- Four of these stand in the nose of a rover, between a 6 mm aluminium deck above and a 1.2 mm sheet floor below.
- Clear height between deck and floor: 135.8 mm.
- The deck and the floor have one 4.5 mm hole each on every column's axis.
- From above comes an M4 × 16 screw. From below comes an M4 × 12 screw or, at the two front columns, a rubber buffer with an M4 × 10 stud.
- If the nose sets down on a stone, one buffer can pass up to 300 N straight up.
- The nearest neighbour leaves a free radius of 11 mm about the axis.
- The floor must come off for service while the deck stays.
- Dust, no water. Four a year.

The column is a spacer with a thread at each end, so I saw it from 10 mm round bar in 6061-T6 and tap it. No turning is needed.

The length is the clear height, 135.8 mm. All four are sawn to one stop, because unequal lengths would warp the thin floor.

A diameter of 10 mm leaves 3 mm of metal round an M4 thread and stays well inside the 11 mm radius. The stone's 300 N on 78 mm² is only 4 MPa, and at this length the bar is far from buckling.

The threads are 12 mm deep. The longest engagement is 10.8 mm, from the M4 × 12 screw through the floor, so no screw bottoms before it clamps. The two threads are separate, so the floor and its buffers come off while the upper screws still hold the column to the deck.

The model, in FreeCAD:

```python
"""Nose column."""

import FreeCAD as App
import Part
from FreeCAD import Vector

FLOOR = 258
SHEET = 1.2
FLOOR_TOP = FLOOR + SHEET
DECK_Z = 395
PITCH = {3: 0.5, 4: 0.7, 5: 0.8, 6: 1, 8: 1.25, 12: 1, 22: 1.5}
Z = Vector(0, 0, 1)


def holes(shape, points, way, d, depth):
    """Holes that enter at the points; way points out of the material."""
    return shape.cut([Part.makeCylinder(d / 2, depth, p, -way) for p in points])


def tapped(shape, points, way, m, depth):
    """Blind threads, with the core drilled three pitches deeper."""
    shape = holes(shape, points, way, m, depth)
    return holes(shape, points, way, m - PITCH[m], depth + 3 * PITCH[m])


COLUMN_L = DECK_Z - FLOOR_TOP

column = Part.makeCylinder(10 / 2, COLUMN_L)
column = tapped(column, [Vector(0, 0, 0)], -Z, 4, 12)
column = tapped(column, [Vector(0, 0, COLUMN_L)], Z, 4, 12)

result = column
Part.show(result)
```
